The owner of a toy quadcopter changes its battery through the belly, by hand and without tools. This part closes that opening and carries the battery.

Datum: front edge of the opening, y = 0 toward the tail; belly underside z = 0, up positive; mm.

- Belly skin: 1 thick.
- Opening: 26.4 wide, 57.4 long. A notch 8.6 wide runs on from its rear edge to y = 63.0.
- Battery bay above: inside 26.6 wide, from y = 1 to 56.3; its rear wall ends at y = 57.4. Its front is open for 20.8 of its width.
- Battery: 25 × 45 × 8, 17 g, pressed down by foam whose free face is at z = 9.0.
- Free height behind the bay: 15.
- It must stay shut in a 1 m fall and come away completely when opened.
- Quantity: 100,000 a year.

With no hinge allowed to stay behind, the door hooks in at the front and latches at the rear. ABS suits both the flat plate and the spring, and one injection moulding makes them together.

The plate is 26 × 57 mm. It is 1.4 mm thick under the bay, and its upper face holds the cell 0.4 mm into the foam. At both ends it thins to 1 mm lips that shut against the bay's lower edge.

Two tongues, 6 mm wide and 1.4 mm thick, reach about 1.65 mm over the belly skin.

The latch is an upright loop 8 mm wide at its foot, with legs 1.4 mm thick. Both legs bend, so the strain is spread over more length than in a single leaf. Its barb overlaps the notch's edge by 0.8 mm, and the sloping underside draws the door flush. A tab stands 1.5 mm below the belly for a fingertip. Holding in a fall is still to be tested.

The model, in CadQuery:

```python
"""Battery door. Here the front edge of the opening is at y = -13.15 and the belly's underside at z = -5; +y is toward the tail and +z up."""

import math
import cadquery as cq

WALL = 1.0
BOSS_DRAFT = 1
PLAY = 0.1
BELLY = -5
FLOOR = BELLY + WALL
BAY_FRONT = -12
BAY_REAR = 43
DOOR_HALF_WIDTH, DOOR_FRONT, DOOR_END, DOOR_WALL = 13, BAY_FRONT - WALL, 44, 1.4
DOOR_TOP = BELLY + DOOR_WALL
TONGUES_X, TONGUE_WIDTH, TONGUE_REACH, TONGUE_THICKNESS = (-7, 7), 6, 1.8, 1.4
LATCH_HALF_WIDTH, LATCH_Y, LATCH_Z, LATCH_LEAF, LATCH_GAP = 4, 46.7, 6, 1.4, 1.4
LATCH_EDGE = 49.9
LATCH_CATCH = 0.8
LATCH_TAB = BELLY - 1.5
CATCH_Z = FLOOR + 0.45  # at its tip, which dips as the leaf bends: it clears the ledge when the door is flush, and its sloping underside draws the door in


def slope(angle):
    return math.tan(math.radians(angle))


def pad(x0, x1, y0, y1, z0, z1, draft=0):
    """A rib, pad or pocket with that rectangle at z0."""
    return (
        cq.Workplane("XY", origin=((x0 + x1) / 2, (y0 + y1) / 2, z0))
        .rect(x1 - x0, y1 - y0)
        .extrude(z1 - z0, taper=draft)
    )


def latch_loop(half, foot):
    """A round-topped tongue across the door's end, half wide in y at its top."""
    lean = (LATCH_Z - foot) * slope(BOSS_DRAFT)
    return (
        cq.Workplane("YZ")
        .moveTo(LATCH_Y - half, LATCH_Z)
        .threePointArc((LATCH_Y, LATCH_Z + half), (LATCH_Y + half, LATCH_Z))
        .lineTo(LATCH_Y + half + lean, foot)
        .lineTo(LATCH_Y - half - lean, foot)
        .close()
    )


def make_battery_door():
    outer, tab = LATCH_Y + LATCH_GAP / 2 + LATCH_LEAF, LATCH_TAB
    tip = LATCH_EDGE + LATCH_CATCH
    catch = (
        cq.Workplane("YZ")
        .polyline([(outer - 0.3, FLOOR), (LATCH_EDGE + PLAY, FLOOR), (tip, CATCH_Z), (tip, CATCH_Z + 0.4), (outer - 0.3, CATCH_Z + 3.5)])
        .close()
        .extrude(LATCH_HALF_WIDTH, both=True)
    )
    # the lips at both ends shut against the bay
    panel = (
        cq.Workplane("YZ")
        .polyline([(DOOR_FRONT + 0.3, BELLY), (DOOR_END, BELLY), (DOOR_END, FLOOR), (BAY_REAR - 0.3, FLOOR), (BAY_REAR - 0.3, DOOR_TOP),
                   (BAY_FRONT + 0.3, DOOR_TOP), (BAY_FRONT + 0.3, FLOOR), (DOOR_FRONT, FLOOR)])
        .close()
        .extrude(DOOR_HALF_WIDTH, both=True)
    )
    door = (
        latch_loop(LATCH_GAP / 2 + LATCH_LEAF, tab)
        .extrude(LATCH_HALF_WIDTH, both=True)
        .union(catch)
        .intersect(pad(-LATCH_HALF_WIDTH, LATCH_HALF_WIDTH, DOOR_END - 2, LATCH_EDGE + 2, tab, LATCH_Z + 3, 3))
        .cut(pad(-DOOR_HALF_WIDTH, DOOR_HALF_WIDTH, DOOR_END - 1, LATCH_Y, tab, BELLY))
        .union(panel)
        .union(pad(-LATCH_HALF_WIDTH + 0.2, LATCH_HALF_WIDTH - 0.2, DOOR_END - 1, LATCH_Y - LATCH_GAP, BELLY, FLOOR))
        .cut(latch_loop(LATCH_GAP / 2, tab).extrude(LATCH_HALF_WIDTH + 1, both=True))
    )
    for x in TONGUES_X:
        door = door.union(pad(x - TONGUE_WIDTH / 2, x + TONGUE_WIDTH / 2, DOOR_FRONT - TONGUE_REACH, BAY_FRONT + 2, FLOOR, FLOOR + TONGUE_THICKNESS, 3))
    return door


result = make_battery_door()
```
